On a laser cutting head, a ceramic tip holds the nozzle and breaks when the nozzle strikes something. Design the nut that fastens this tip and lets it be changed at the machine.

Measure upward from the tip's lower face. The tip is 10.5 mm across up to 3.5 mm, then has a collar of 12.6 mm up to 6.5 mm. There it meets a bronze cone with an outside thread, M14 × 1, from 6.5 to 11.5 mm. Above 13 mm the cone widens from 15.2 mm. An 11 mm nozzle sits below zero, so the nut must stay above that.

Nitrogen at 20 bar pushes the tip down with up to 250 N. The nut must conduct, as it continues the electrical screen of the cone. Heat and spatter come from the cut, little more than a centimetre below. 200 a year, plus spares.

The nut has to hold a small collar against 250 N, conduct, and stay slim near the sheet. It is turned from phosphor bronze, which conducts, stands the heat and matches the cone.

It reaches from 2 to 11.5 mm, 9.5 mm in all. A lip 1.5 mm thick with a 10.7 mm bore lets the tip through and catches its collar. The gas shears the lip with only 250 / (π × 12.6 × 1.5) = 4 MPa. The M14 × 1 thread engages the cone's full 5 mm, or five turns.

Outside it is 16.5 mm across, which leaves 1.25 mm of wall over the thread. The lower 2 mm taper to 13 mm, to keep room beside the nozzle. A smooth outside would give fingers no hold to free the nut after a strike, so the 7.5 mm above the taper have a straight knurl of 0.8 mm pitch, cut 0.4 mm deep; that still leaves 0.85 mm of wall over the thread.

Bore and thread are cut in one chucking, so the lip sits square to the thread. Its seat is bored flat, 1.5 mm above the nut's lower end, to press evenly on the brittle ceramic. A drill's point would leave the seat sloping by 20°, so that the lip thinned to 1.1 mm at its bore and touched only the collar's outer edge. The nose is turned in a second chucking.

CAD program (build123d, mm):

```python
"""Tip nut. z = 0 is its lower end, 2 mm above the tip's lower face."""

import math
from collections import namedtuple
from build123d import *

LEAD_IN = 0.5
PITCH = {3: 0.5, 4: 0.7, 5: 0.8, 6: 1, 8: 1.25, 10: 1.5, 12: 1.75, 16: 2}
KEYS = {4: (4, 2.5, 1.8), 5: (5, 3, 2.3), 6: (6, 3.5, 2.8), 8: (7, 4, 3.3)}  # DIN 6885, by width: height, depth in shaft, in hub


def polar(radius, angle, about=(0, 0)):
    return about[0] + radius * math.cos(math.radians(angle)), about[1] + radius * math.sin(math.radians(angle))


def oblong(u0, u1, v0, v1, r):
    """The four corner circles of a rounded rectangle."""
    return [(u1 - r, v0 + r, r), (u1 - r, v1 - r, r), (u0 + r, v1 - r, r), (u0 + r, v0 + r, r)]


PLANES = {"X": Plane.YZ, "Y": Plane.XZ, "Z": Plane.XY}


def point(axis, spot, level):
    """A spot gives the two other coordinates, in the order x, y, z."""
    k = "XYZ".index(axis[-1])
    return Vector(*spot[:k], level, *spot[k:2])


def outward(side):
    return point(side, (0, 0), -1 if side[0] == "-" else 1)


def facing(side, spot, level):
    """A place whose z looks toward that side."""
    return Plane(point(side, spot, level), PLANES[side[-1]].x_dir, outward(side)).location


def belt(circles):
    """The arcs of a band laid anticlockwise round circles (u, v, r), as (centre, r, first angle, sweep); r < 0 is a hollow corner."""
    if len(circles) == 1:
        return [(circles[0][:2], circles[0][2], a, 180) for a in (0, 180)]
    normals = [math.degrees(math.atan2(b[1] - a[1], b[0] - a[0]) - math.acos((a[2] - b[2]) / math.dist(a[:2], b[:2]))) for a, b in zip(circles, [*circles[1:], circles[0]])]
    return [(c[:2], c[2], normals[k - 1], (normals[k] - normals[k - 1]) % 360 - 360 * (c[2] < 0)) for k, c in enumerate(circles)]


def outline(circles, axis="Z", level=0):
    arcs = [[polar(r, first + sweep * f, centre) for f in (0, 0.5, 1)] for centre, r, first, sweep in belt(circles)]
    with BuildSketch(PLANES[axis].offset(-level if axis == "Y" else level)) as sketch:
        if len(circles) == 1:
            with Locations(circles[0][:2]):
                Circle(circles[0][2])
        else:
            with BuildLine():
                for k, arc in enumerate(arcs):
                    Line(arcs[k - 1][2], arc[0])
                    if math.dist(arc[0], arc[1]) > 1e-6:
                        ThreePointArc(*arc)
            make_face()
    return sketch.sketch.face()


def prism(axis, circles, start, end, draft=0, edge=0):
    """An outline drawn from start to end along an axis, narrowing by the draft, with its far edge rounded."""
    way, face = point(axis, (0, 0), math.copysign(1, end - start)), outline(circles, axis, start)
    with BuildPart() as part:
        extrude(face if face.normal_at().dot(way) > 0 else -face, abs(end - start), taper=draft)
        if edge:
            fillet(part.faces().sort_by(Axis((0, 0, 0), way))[-1].edges(), edge)
    return part.part


def spun(points, side="+Z", spot=(0, 0)):
    """A body of revolution from points (r, level) or (r, level, corner radius)."""
    with BuildPart() as part:
        with BuildSketch(Plane.XZ) as sketch:
            with BuildLine():
                Polyline(*[p[:2] for p in points], close=True)
            make_face()
            for r, z, radius in (p for p in points if len(p) == 3):
                fillet(sketch.vertices().sort_by_distance((r, z, 0))[0], radius)
        revolve(axis=Axis.Z)
    return part.part.moved(facing(side, spot, 0))


Cut = namedtuple("Cut", "kind side start end spots d core pitch deep", defaults=(0, 0, 0, 0))


def tapped(side, start, end, d, spots, pitch=0):
    return Cut("tapped", side, start, end, spots, d, 0, pitch or PITCH[d])


def pilot(cut):
    """Diameter, depth and point angle of the drill that opens a hole."""
    depth = abs(cut.end - cut.start)
    if cut.kind == "tapped":
        return round(cut.d - cut.pitch + 0.01, 1), cut.deep or depth + 3 * cut.pitch, 140 if cut.d <= 16 else 180
    if cut.kind == "reamed":
        return cut.d - 0.2, depth + 1, 140
    return cut.d, depth, 140 if cut.kind == "drilled" else 180


def machine(cuts):
    """Takes the features out of the part that is being built."""
    tools = []
    for cut in cuts:
        if cut.kind == "milled":
            tools.append(prism(cut.side[1], cut.spots, cut.start, cut.end))
            continue
        r, depth, (drill, deep, angle) = cut.d / 2, abs(cut.end - cut.start), pilot(cut)
        mouth = [(r + LEAD_IN, 0), (r, -LEAD_IN)] if cut.kind == "bored" else [(r, 0)]
        below = [(drill / 2, -depth), (drill / 2, -deep)] if deep > depth else []
        hole = spun([(0, 0), *mouth, (r, -depth), *below, (0, -deep - round(drill / 2 / math.tan(math.radians(angle / 2)), 3))])
        tools += [hole.moved(facing(cut.side, spot, cut.start)) for spot in cut.spots]
    if tools:
        add(tools, mode=Mode.SUBTRACT)


Turned = namedtuple("Turned", "outer inner edge", defaults=((), LEAD_IN))
BACKLASH = 0.03  # of the module, off each tooth


def profile(turned):
    """The half section (r, z), anticlockwise, with a chamfer on every square edge but those of relief grooves."""
    def walk(steps):
        return [p for low, s in zip([0, *(s[1] for s in steps)], steps) for p in ((s[0] / 2, low), (s[-1 if len(s) > 2 else 0] / 2, s[1]))]

    outer = turned.outer
    reliefs = {z for a, b, c in zip(outer, outer[1:], outer[2:]) if len(b) == 2 and a[0] > b[0] < c[0] for z in (a[1], b[1])}
    points, out = list(dict.fromkeys(walk(outer) + walk(turned.inner or [(0, outer[-1][1])])[::-1])), []
    for a, p, b in zip([points[-1], *points], points, [*points[1:], points[0]]):
        u, v = Vector(p) - Vector(a), Vector(b) - Vector(p)
        size = min(turned.edge, 0.4 * u.length, 0.4 * v.length)
        if p[0] and p[1] not in reliefs and size > 0.15 and u.normalized().cross(v.normalized()).Z > 0.999:
            out += [tuple(Vector(p) - u.normalized() * size)[:2], tuple(Vector(p) + v.normalized() * size)[:2]]
        else:
            out.append(p)
    return out


def flank(module, count, root, tip, thinning=BACKLASH):
    """Points (radius, angle from the tooth's middle) up one flank of a 20 degree involute tooth."""
    base = module * count / 2 * math.cos(math.radians(20))
    involute = lambda r: math.sqrt(r * r / base**2 - 1) - math.acos(base / r) if r > base else 0
    half = (math.pi / 2 - thinning) / count + involute(module * count / 2)
    low = max(base, root)
    radii = [root] * (low > root) + [low + (tip - low) * f for f in (0, 0.1, 0.35, 0.65, 1)]
    return [(r, math.degrees(half - involute(r))) for r in radii]


def cut_teeth(teeth):
    """Cuts the gaps of a spur gear in the part that is being built; a tooth lies on +x."""
    m, n = teeth.module, teeth.count
    points, edges = flank(m, n, m * (n / 2 - 1.25), m * (n / 2 + 1.2)), []
    flanks = [[(*polar(r, k * 360 / n + s * a), teeth.start) for r, a in points] for k in range(n) for s in (-1, 1)]
    for k, side in enumerate(flanks):
        edges += [Edge.make_spline([Vector(p) for p in side[-5:]]), *(Edge.make_line(p, side[-5]) for p in side[:-5])]
        if k % 2:
            edges.append(Edge.make_line(flanks[k - 1][-1], side[-1]))
        else:
            edges.append(Edge.make_three_point_arc(flanks[k - 1][0], (*polar(points[0][0], (k - 1) * 180 / n), teeth.start), side[0]))
    gaps = Face(outline([(0, 0, m * (n / 2 + 3))], "Z", teeth.start).outer_wire(), [Wire(edges)])
    extrude(gaps, teeth.end - teeth.start, dir=(0, 0, 1), mode=Mode.SUBTRACT)


def cut_keyway(bore, width, start, end):
    add(prism("Z", oblong(0, bore / 2 + KEYS[width][2], -width / 2, width / 2, 0), start, end), mode=Mode.SUBTRACT)


TIP_NUT = Turned([(13, 2, 16.5), (16.5, 9.5)], [(10.7, 1.5), (13, 9.5)], 0)
TIP_NUT_CUTS = [tapped("+Z", 9.5, 3, 14, [(0, 0)], 1)._replace(deep=6.5)]  # its core is bored flat, so no drill's point reaches the lip
KNURL = [(*polar(8.3 if k % 2 else 7.85, k * 180 / 64), 0) for k in range(128)]  # 64 grooves, 0.4 deep; the nut's outside trims the crests
turned = TIP_NUT
cuts = TIP_NUT_CUTS
teeth = None
key = 0

with BuildPart() as part:
    add(spun(profile(turned)))
    add(prism("Z", KNURL, -1, 10.5), mode=Mode.INTERSECT)  # the grooves run out on the taper
    if teeth:
        cut_teeth(teeth)
    if key:
        cut_keyway(turned.inner[0][0], key, 0, turned.outer[-1][1])
    machine(cuts)

result = part.part
```
